Rain and washing spray must stay off a power board on a drone, while the converter above it is cooled by outside air. Heights count from the flat mounting plate. The converter is a disc of 77 mm radius whose sealing shoulder lies at 34 mm; above that a finned sink of 68 mm radius rises to 59 mm. A fan of 36 mm radius in its middle draws 20 l/s from above and blows it outward through the fins. Leads enter on four sides through rubber seals 60 mm wide, which stand on the plate's gasket and reach up to 21 mm. M3 nuts wait in the plate on the diagonals, 92 mm from the centre. Foam gaskets, 3 mm thick when free, should be squeezed to 2 mm at the plate and at the shoulder. Propellers sweep to within 136 mm of the centre. The cover comes off for service; 48 are needed a year.

Two rooms are needed: a dry one for the board and an open one for the fins. An inner ledge at 36 mm presses a gasket on the converter's shoulder, and the rim presses another on the plate. Four lugs touch the plate and hold the rim 2 mm above it, so the squeeze does not depend on how hard the screws are turned.

This ledge inside a closed dome would need cores in a mould. At 48 a year I print it in PA12 powder, with walls of about 2.5 mm, and 1.9 mm at the ledge.

Air enters through four rings of openings in the top, about 2,200 mm², and leaves by 24 slots of 11 × 16 mm, about 4,200 mm². At 20 l/s that is roughly 9 and 5 m/s. Two rings 11 mm wide would let the air in at 7 m/s, but a fingertip too, and the fan's blades turn only 4 mm below the top face. So each ring is 4 mm wide, with 1.5 mm between them, from 15 to 35.5 mm radius. The slots start level with the ledge's upper face, so most water that falls in runs out again. Ribs between slots stiffen the wall on the diagonals. Four arches take the lead seals.

The part in CadQuery (millimetres):

```python
"""Node cover. Its ledge seals on the converter and its rim on the plate, so the board lies in a dry room. Only the finned top is in the air, which enters by the grille and leaves by the slots."""

import math
import cadquery as cq

PLATE = 3.04
CLAMP_H = 17
TOP = CLAMP_H + PLATE               # the mounting plate's face, from the axis of the tubes under it, as are the heights in _Z; the cover's own heights start at this face
M3_CLEAR = 3.4
HEAD_CLEAR = 7
COVER_R, COVER_SKIRT, COVER_SHOULDER, COVER_TOP_R, COVER_H, COVER_WALL = 82, 24, (80, 46), 72, 63, 2.5
COVER_LUG_R, LUG_T = 92, 3
ARCH_W = 60
ARCH_H = 21
SEAL_LIP = 1.5
OUTLETS, OUTLET_W, OUTLET_H, GRILLE = 24, 11, 16, ((15, 19), (20.5, 24.5), (26, 30), (31.5, 35.5))   # rings 4 wide keep a fingertip off the fan
GASKET_GAP = 2
NODE_BOARD_T = 2
SHORT_PILLAR, MID_PILLAR = 8, 12
NODE_BOARD_Z = TOP + SHORT_PILLAR
CONVERTER_Z = NODE_BOARD_Z + NODE_BOARD_T + MID_PILLAR
MODULE_H = 12
SINK_R = 68


def polar(r, angle):
    return r * math.cos(math.radians(angle)), r * math.sin(math.radians(angle))


DIAGONALS = (45, 135, 225, 315)
COVER_LUGS = [polar(COVER_LUG_R, a) for a in DIAGONALS]


def spun(points):
    """Revolves an outline of (radius, height) about Z."""
    return cq.Workplane("XZ").polyline(points).close().revolve(360, (0, 0, 0), (0, 1, 0))


def lugs(points, reach, height=LUG_T):
    """Screw lugs round the rim of a printed cover."""
    return (
        cq.Workplane("XY")
        .polarArray(reach - 5, 45, 360, len(points))
        .slot2D(22, 12)
        .extrude(height)
        .faces(">Z")
        .workplane(origin=(0, 0, height))
        .pushPoints(points)
        .cboreHole(M3_CLEAR, HEAD_CLEAR, height - LUG_T)
    )


SHOULDER_H = CONVERTER_Z + MODULE_H - TOP   # the converter's sealing shoulder, above the plate
LEDGE_H = SHOULDER_H + GASKET_GAP
COVER_IN = COVER_R - COVER_WALL

(r1, h1), w = COVER_SHOULDER, COVER_WALL
cover = spun([(0, 0), (COVER_R, 0), (COVER_R, COVER_SKIRT), (r1, h1), (COVER_TOP_R, COVER_H), (0, COVER_H)])

rib = (
    cq.Workplane("XZ")
    .polyline([(COVER_R - 1, COVER_SKIRT), (COVER_R + 2, COVER_SKIRT), (r1 + 2, h1 + 0.5), (COVER_TOP_R + 2, COVER_H - 1), (COVER_TOP_R - 1, COVER_H - 1), (r1 - 1, h1)])
    .close()
    .extrude(1.5, both=True)
)
for a in DIAGONALS:
    for b in (-3, -1, 1, 3):
        cover = cover.union(rib.rotate((0, 0, 0), (0, 0, 1), a + b * 180 / OUTLETS))

cover = cover.union(lugs(COVER_LUGS, COVER_LUG_R, 2 * LUG_T))
cover = cover.cut(cq.Workplane("XY").circle(COVER_R + SEAL_LIP + 1).extrude(GASKET_GAP))
cover = cover.cut(spun([
    (0, 0), (COVER_IN, 0), (COVER_IN, COVER_SKIRT), (r1 - 1, LEDGE_H), (SINK_R + 1.5, LEDGE_H), (SINK_R + 1.5, LEDGE_H + w), (r1 - 1.3, LEDGE_H + w), (r1 - w, h1 - 1),
    (COVER_TOP_R - 1.5, COVER_H - w), (0, COVER_H - w),
]))

arch = cq.Workplane("XY").box(ARCH_W, 2 * (COVER_R + 5), 2 * ARCH_H).edges("|Y").fillet(4)
cover = cover.cut(arch).cut(arch.rotate((0, 0, 0), (0, 0, 1), 90))

outlets = (
    cq.Workplane("XY", origin=(0, 0, LEDGE_H + w))
    .polarArray(r1 - 2, 0, 360, OUTLETS)
    .rect(16, OUTLET_W)
    .extrude(OUTLET_H)
)
cover = cover.cut(outlets)

grille = cq.Workplane("XY", origin=(0, 0, COVER_H - w))
for inner_r, outer_r in GRILLE:
    grille = grille.union(cq.Workplane("XY", origin=(0, 0, COVER_H - w)).circle(outer_r).circle(inner_r).extrude(w))
spoke = cq.Workplane("XY", origin=(0, 0, COVER_H - w / 2)).box(2 * COVER_TOP_R, w, 2 * w)
for angle in (0, 45, 90, 135):
    grille = grille.cut(spoke.rotate((0, 0, 0), (0, 0, 1), angle))
cover = cover.cut(grille)

result = cover
```
